Lower half of a 0.8 kg table-top pump unit, 20,000 a year, dropped 0.8 m in its carton. From the unit's middle and the table (x, y, z): an upper half, 180 × 108 mm, joins at z 48 with screws at (±72, ±40); feet 3 mm high sit at (±74, ±28). Inside are two 27 mm pumps (axis y −22, z 22) in rubber sleeves with 24 × 18 mm feet at x ±40 and clamp screws 21 mm either side; stacked valves, 13 × 17 mm, at (±7.4, 13.5); vent valves at (±37, 12.5, 16.5), screwed down at x ±27.5; a battery 38 × 20 × 37 mm at (62, 19); a foam-padded plate over the valves and one over the battery, with screws 18 mm either side, along x and along y; and a board at z 44 on (±23.5, −5) and (±24, 30). Behind, at y 49.5, 10.4 mm air sockets pass at x ±37, z 20.5, with 2.2 mm screws 9 mm either side, an inlet at x 0, z 37.5 and jacks at x ±16, z 41.5. A 19.4 × 13 mm switch sits in the left end at y 10, z 28.

Nearly everything loads from above, so the shell is one ABS tub with walls of 2.2 to 2.8 mm, thinnest at the top of the flats for sockets and switch, and a post under each clamp, plate, vent valve and board screw. The posts are 6 mm across at the tip. The tall ones are cored from underneath to a wall of about 1.4 mm, since solid columns would sink and cool slowly.

Low frames on the floor locate the heavy parts. The pump frames are only 1.5 mm high, which leaves 1.5 mm under the pump heads, so vibration reaches the shell only through rubber. The battery is tall and narrow; ribs 28 mm high stand on both sides and stop it tipping in a drop.

Sockets and switch need flat faces in bowed walls, so the rear and the left end have flat recesses. Side cores form these with their holes and ten air slots.

A lip 1.2 mm thick and 2 mm high centres the upper half. Its screws go up inside hollow columns, out of sight.

CAD program (build123d, mm):

```python
"""Bottom shell."""

import math
from build123d import *

DRAFT, SMALL_DRAFT = 1, 0.6
UP = (Align.CENTER, Align.CENTER, Align.MIN)
SMALL_SCREW_D = 2.2
SCREW_D, SCREW_L, HEAD_D, PILOT_D, LEAD_IN = 2.9, 9.5, 5.5, 2.4, 0.4
UNIT_W, UNIT_L, UNIT_R, END_BOW, SIDE_BOW = 180, 108, 14, 2.5, 6
PARTING = 48
FOOT_H = 3
WALL = 2.5
RIB = 1.3
BOTTOM_TAPER = 2.4
BOTTOM_R = 6
LIP_H = 2
FLOOR, RIM, LIP, LIP_PLAY = FOOT_H + WALL, 1.4, 1.2, 0.2
LIP_INSIDE = RIM + LIP_PLAY + LIP
SHELL_SCREW = (72, 40)
BAY_W, BAY_Y, BAY_TOP = 100, 49.5, 45.8  # flat for the sockets
VENT, VENTS = (12, 1.6), [(x, 11 + 4 * k) for x in (-18.5, 18.5) for k in range(5)]
SWITCH_Z = 28
SWITCH_CUT = (19.4, 13)
REAR_BAY, SWITCH_BAY, SWITCH_BAY_W = Pos(0, BAY_Y), Pos(-85.5, 10) * Rot(0, 0, 90), 27  # the switch has the left end to itself
PUMP_Y = -22
PUMP_Z = 22
SLEEVE_FOOT = 18
PUMP_SLEEVE_L = 24
CLAMP_X = 40
CLAMP_SPAN = 42
NEST_H, PUMP_NEST_H, NEST_PLAY = 2.8, 1.5, 0.2  # a pump's nest is low, so that the pump touches nothing but its sleeve
SOLENOID, SOLENOID_X, SOLENOID_Y, SOLENOID_Z = (13, 17, 13), 7.4, 13.5, (13.7, 26.7)  # inlet valve under outlet valve
DUMP = (10, 15, 10)
DUMP_Y = 12.5
DUMP_Z = 16.5
DUMP_EAR = 9.5
DUMP_EAR_T = 1
BATTERY, BATTERY_AT = (38, 20, 37), (62, 19)
BATTERY_RIB_T, BATTERY_RIB_H = 1.6, 28  # up to the middle of the upper cell
PLATE_SPAN = 36
POST_D = 6
FOAM_SET = 2
HEADER_X = 37
HEADER_Z = 20.5
HEADER_EARS = 9
SOCKET_D = 10.4
POWER_Z = 44
POWER_POSTS = ((23.5, -5), (24, 30))
JACK_X = 16
DC_AXIS = 6.5
JACK_AXIS = 2.5


def bowed(crown, facing, half_chord, rise, inset):
    """The disc whose rim makes one bowed side of an outline."""
    radius = (half_chord**2 + rise**2) / (2 * rise)
    with BuildSketch(mode=Mode.PRIVATE) as disc:
        Circle(radius - inset)
    return Pos(crown) * Rot(0, 0, facing + 180) * Pos(radius, 0) * disc.sketch


def both(*spots):
    return [(side * x, y) for x, y in spots for side in (-1, 1)]


def four(x, y):
    return both((x, -y), (x, y))


def unit_outline(inset, z):
    x, y = UNIT_W / 2, UNIT_L / 2
    with BuildSketch(mode=Mode.PRIVATE) as outline:
        Rectangle(UNIT_W + 1, UNIT_L + 1)
        for side in (-1, 1):
            add(bowed((0, side * y), 90 * side, x - END_BOW, SIDE_BOW, inset), mode=Mode.INTERSECT)
            add(bowed((side * x, 0), 90 - 90 * side, y - SIDE_BOW, END_BOW, inset), mode=Mode.INTERSECT)
        fillet(outline.vertices(), UNIT_R - inset)
    return Pos(0, 0, z) * outline.sketch


def bowl(inset, z, taper, radius):
    """A shell's outside or inside, from the parting to its rounded end at z."""
    with BuildPart(mode=Mode.PRIVATE) as shell:
        loft([unit_outline(inset, PARTING), unit_outline(inset + taper, z)], ruled=True)
        fillet(shell.edges().group_by(Axis.Z)[-1 if z > PARTING else 0], radius)
    return shell.part


def posts():
    """Screw posts of the bottom shell: x, y, top."""
    clamps = both(*((CLAMP_X, PUMP_Y + side * CLAMP_SPAN / 2) for side in (-1, 1)))
    valves = both((PLATE_SPAN / 2, SOLENOID_Y))
    battery = [(BATTERY_AT[0], BATTERY_AT[1] + side * PLATE_SPAN / 2) for side in (-1, 1)]
    tops = {"clamp": PUMP_Z, "valves": SOLENOID_Z[1] + SOLENOID[2] / 2 + FOAM_SET, "battery": FLOOR + BATTERY[2] + FOAM_SET, "board": POWER_Z, "vents": DUMP_Z - DUMP_EAR_T / 2}
    return {name: [(x, y, tops[name]) for x, y in spots] for name, spots in zip(tops, (clamps, valves, battery, both(*POWER_POSTS), both((HEADER_X - DUMP_EAR, DUMP_Y))))}


def tall_posts():
    """These are cored from underneath."""
    return [post for name, row in posts().items() if name != "vents" for post in row]


def tapered(at, radius, height):
    """A post or core pin with its tip at a point; a positive height reaches down from it."""
    grow = abs(height) * math.tan(math.radians(SMALL_DRAFT))
    return Pos(at) * Rot(180 * (height > 0), 0, 0) * Solid.make_cone(radius, radius + grow, abs(height))


def pilot(mouth, depth, diameter=PILOT_D):
    """The cored hole for a thread-forming screw, with its lead-in; a positive depth reaches up from its mouth."""
    x, y, z = mouth
    lead_in = Pos(mouth) * Rot(180 * (depth < 0), 0, 0) * Solid.make_cone(diameter / 2 + LEAD_IN, diameter / 2 - 0.1, LEAD_IN + 0.1)
    return tapered((x, y, z + depth), diameter / 2 - abs(depth) * math.tan(math.radians(SMALL_DRAFT)), depth).fuse(lead_in)


def rear_holes():
    """x, z, width, height of each opening in the flat at the rear."""
    ports = [(0, POWER_Z - DC_AXIS, 10), *((x, POWER_Z - JACK_AXIS, 7.2) for x in (-JACK_X, JACK_X))]
    for x in (-HEADER_X, HEADER_X):
        ports += [(x, HEADER_Z, SOCKET_D + 0.3), *((x + ear, HEADER_Z, SMALL_SCREW_D + 0.3) for ear in (-HEADER_EARS, HEADER_EARS))]
    return [(x, z, d, d) for x, z, d in ports] + [(x, z, *VENT) for x, z in VENTS]


def bay(width, holes, square=False):
    """A flat recess in the wall, facing +y from y = 0, with its openings."""
    with BuildPart(mode=Mode.PRIVATE) as recess:
        with BuildSketch(Plane.XZ):
            with Locations((0, BAY_TOP)):
                RectangleRounded(width, BAY_TOP + 5, 3, align=(Align.CENTER, Align.MAX))
        extrude(amount=-30, taper=-DRAFT)
        with BuildSketch(Plane.XZ):
            for x, z, across, high in holes:
                with Locations((x, z)):
                    Rectangle(across, high) if square else Circle(across / 2) if across == high else SlotOverall(across, high)
        extrude(amount=WALL + 1)
    return recess.part


def rear_bay():
    return REAR_BAY * bay(BAY_W, rear_holes())


def switch_bay():
    return SWITCH_BAY * bay(SWITCH_BAY_W, [(0, SWITCH_Z, *SWITCH_CUT)], square=True)


def bottom_room():
    with BuildPart(mode=Mode.PRIVATE) as room:
        add(bowl(LIP_INSIDE, FLOOR, BOTTOM_TAPER + WALL - LIP_INSIDE, BOTTOM_R - WALL))
        for place, width, z in ((REAR_BAY, BAY_W, HEADER_Z - 3), (SWITCH_BAY, SWITCH_BAY_W, SWITCH_Z - 4)):
            pad = place * Pos(0, 10 - WALL, z) * Face.make_rect(width + 2 * WALL + 1, 20)
            extrude(pad, amount=PARTING, taper=SMALL_DRAFT, mode=Mode.SUBTRACT)
            extrude(pad, amount=z, dir=(0, 0, -1), taper=-SMALL_DRAFT, mode=Mode.SUBTRACT)
    return room.part


with BuildPart() as shell:
    add(bowl(0, FOOT_H, BOTTOM_TAPER, BOTTOM_R))
    add(bottom_room(), mode=Mode.SUBTRACT)
    extrude(unit_outline(RIM + LIP_PLAY, PARTING) - unit_outline(LIP_INSIDE, PARTING), amount=LIP_H)
    pumps = [(at, (PUMP_SLEEVE_L, SLEEVE_FOOT), PUMP_NEST_H) for at in both((CLAMP_X, PUMP_Y))]
    for at, (x, y), height in (*pumps, ((0, SOLENOID_Y), (2 * SOLENOID_X + SOLENOID[0], SOLENOID[1]), NEST_H), (BATTERY_AT, BATTERY[:2], NEST_H)):
        with BuildSketch(Plane.XY.offset(FLOOR)):  # nests of the pumps, the solenoid valves and the battery
            with Locations(at):
                Rectangle(x + 2 * (NEST_PLAY + RIB), y + 2 * (NEST_PLAY + RIB))
                Rectangle(x + 2 * NEST_PLAY, y + 2 * NEST_PLAY, mode=Mode.SUBTRACT)
        extrude(amount=height)
    reach = (PLATE_SPAN - BATTERY[1]) / 2 - NEST_PLAY
    with BuildSketch(Plane.XY.offset(FLOOR)):  # a rib from each of its posts keeps the battery upright
        with Locations(BATTERY_AT), GridLocations(0, PLATE_SPAN - reach, 1, 2):
            Rectangle(BATTERY_RIB_T, reach)
    extrude(amount=BATTERY_RIB_H, taper=SMALL_DRAFT)
    with Locations(*((0, SOLENOID_Y + y, FLOOR) for y in (-5, 5))):
        Box(2 * SOLENOID_X + SOLENOID[0] + 1, RIB, SOLENOID_Z[0] - SOLENOID[2] / 2 - FLOOR, align=UP)
    add(Pos(0, SOLENOID_Y, FLOOR) * Solid.extrude_taper(Face.make_rect(2 * SOLENOID_X - SOLENOID[0] - 0.3, SOLENOID[1]), (0, 0, SOLENOID_Z[1] - FLOOR), SMALL_DRAFT))
    for x, y in both((HEADER_X, DUMP_Y)):  # a rib under each vent valve, and one that keeps it from turning
        for along, size, top in ((-RIB / 2, (RIB, DUMP[1]), DUMP_Z - DUMP[2] / 2 - 0.1), (-(DUMP[1] + RIB) / 2 - 0.1, (DUMP[0], RIB), DUMP_Z)):
            add(Pos(x, y + along, FLOOR) * Solid.extrude_taper(Face.make_rect(*size), (0, 0, top - FLOOR), SMALL_DRAFT))
    for x, y, top in sum(posts().values(), []):
        add(tapered((x, y, top), POST_D / 2, top - FLOOR + 1))
        add(pilot((x, y, top), -SCREW_L), mode=Mode.SUBTRACT)
    for x, y, top in tall_posts():
        add(tapered((x, y, top - SCREW_L - 1.5), 1.7, top - SCREW_L), mode=Mode.SUBTRACT)
    for x, y in four(*SHELL_SCREW):
        add(tapered((x, y, PARTING), HEAD_D / 2 + 1.6, PARTING - FLOOR + 1))
        add(tapered((x, y, PARTING - WALL), HEAD_D / 2 + 0.3, PARTING), mode=Mode.SUBTRACT)
        add(Pos(x, y, PARTING - WALL) * Solid.make_cylinder(SCREW_D / 2 + 0.2, WALL), mode=Mode.SUBTRACT)
    add([rear_bay(), switch_bay()], mode=Mode.SUBTRACT)

result = shell.part
```
